A cleaning robot drags this dust mop under a flat plate that floats up and down and weighs on it with about 10 N. From the middle of the squeegee that works within the mop, the plate reaches 45.5 mm back, 41.5 mm forward and 252.5 mm to each side; the hood above is 0.5 mm larger all round. The squeegee is 26 mm wide, with bolt tips 17.3 mm ahead of its middle, follows an arc of 1,600 mm radius whose ends lie forward, ends 240 mm from the middle, and moves up and down by itself. Higher up, its mount reaches 18.3 mm ahead near the middle, and its suction cuff, 37 mm across, stands on the arc 60 mm to the right; both enter the mop when it lifts and the squeegee stays down. Four screw heads, 7.6 mm wide and 2.2 mm high, stand under the plate 28 mm back at 115 mm each side and 23 mm back at 185 mm. Staff change it by hand for washing; each of 2,000 robots a year has one.

It must hold dust, give on uneven tiles and come off in seconds. Felt 8 mm thick does this, held to the plate by hook-and-loop tape. A steel-rule die cuts the outline, the window and the holes in one stroke.

The pad stands 2 mm outside the hood, so that soft felt meets skirting boards first. That makes it 510 mm wide, with 28 mm corners.

The window follows the squeegee's arc and is 42 mm wide, which leaves 8 mm beside most of the squeegee, but under 4 mm at its bolt tips, under 3 mm at its mount and cuff, and about 2 mm at its front corners. Felt remains all round it, but only 7.5 mm wide at the two ends; those strips will wear or tear first. Four 10 mm holes clear the screw heads, which would otherwise press hard spots into the felt.

The part in CadQuery (millimetres):

```python
"""Mop pad. X is forward and Y left; the squeegee's middle is at x = -251, y = 0, and the pad's underside at z = 0."""

import cadquery as cq

SIDES = (1, -1)
BLADE_X = -251
BLADE_R = 1600
MOP_X = (-297, -209)
MOP_Y = 253
PAD_T = 8
MOP_POSTS = ((-279, 115), (-274, 185))


def both(*points):
    """The points, and their mirror images on the right."""
    return [(x, s * y) for x, y in points for s in SIDES]


def mop_plan(w):
    x0, x1 = MOP_X
    return (
        cq.Workplane("XY")
        .center((x0 + x1) / 2, 0)
        .rect(x1 - x0 - 2 * w, 2 * (MOP_Y - w))
        .extrude(PAD_T)
        .edges("|Z")
        .fillet(26 - w)
    )


def pad(w):
    """The mop runs all round the squeegee."""
    squeegee = (
        cq.Workplane("XY")
        .center(BLADE_X + BLADE_R, 0)
        .circle(BLADE_R + 21)
        .circle(BLADE_R - 21)
        .extrude(PAD_T)
    )
    return mop_plan(w).cut(mop_plan(5.5).intersect(squeegee))


posts = cq.Workplane("XY").pushPoints(both(*MOP_POSTS)).circle(10 / 2).extrude(PAD_T)

result = pad(-2).cut(posts)
```
